A cart grill has a charcoal fire and a pellet fire side by side in one steel firebox. This part separates them and carries the inner ends of the two shafts that raise the charcoal.

Sizes are from the firebox's centre line (front to back) and the underside of its floor.

- The front and rear liners have inner faces 265 mm either side of centre. The floor's top is at 3 mm.
- Grate ledges, 25 mm wide, run along both liners with their undersides at 352 mm. The grates' undersides are at 377 mm.
- Two 20 mm shafts pass through, 200 mm behind centre, at heights of 198 and 146 mm. They turn about 35° by hand and press with about 200 N each, in opposite directions.
- Round rails and a sloping grease floor are welded to its pellet side.
- Coals reach about 600 °C.
- 300 a year.

The wall has to stand heat on both faces, take welds and hold two slow-turning shafts. I make it from 3 mm mild steel, laser-cut flat and painted after welding. It has no bends.

It is 530 mm wide to meet both liners, and runs from the floor's top at 3 mm to 352 mm. The straight top edge passes under the grate ledges without notches. That leaves a 25 mm slit below the grates, which is harmless because both fires share the space above.

The shaft holes are 20.5 mm, so a 20 mm shaft still turns when hot and slightly out of line with its other bearing. No bush is needed: 200 N on 20 × 3 mm is 3.3 MPa, and the shafts turn only when the cook moves the basket.

CAD program (FreeCAD, mm):

```python
"""Divider, drawn lying flat: x runs back from the firebox's centre line, y up from the underside of its floor."""

import FreeCAD as App
import Part
from FreeCAD import Vector

SHEET = 3
BOX_H = 402
LINER_Y = 265
DOOR_Z = 198
SHAFT_Y = 200
SHAFT_D = 20
SHAFT_GAP = 52
SHAFT_PLAY = 0.5
ANGLE = 25

SHAFTS = [(SHAFT_Y, DOOR_Z), (SHAFT_Y, DOOR_Z - SHAFT_GAP)]

divider = Part.makeBox(
    2 * LINER_Y,
    BOX_H - 2 * ANGLE - SHEET,
    SHEET,
    Vector(-LINER_Y, SHEET, -SHEET / 2),
)
holes = [
    Part.makeCylinder((SHAFT_D + SHAFT_PLAY) / 2, SHEET, Vector(x, y, 0), Vector(0, 0, side))
    for x, y in SHAFTS
    for side in (1, -1)
]
divider = divider.cut(holes)

result = divider
Part.show(result)
```
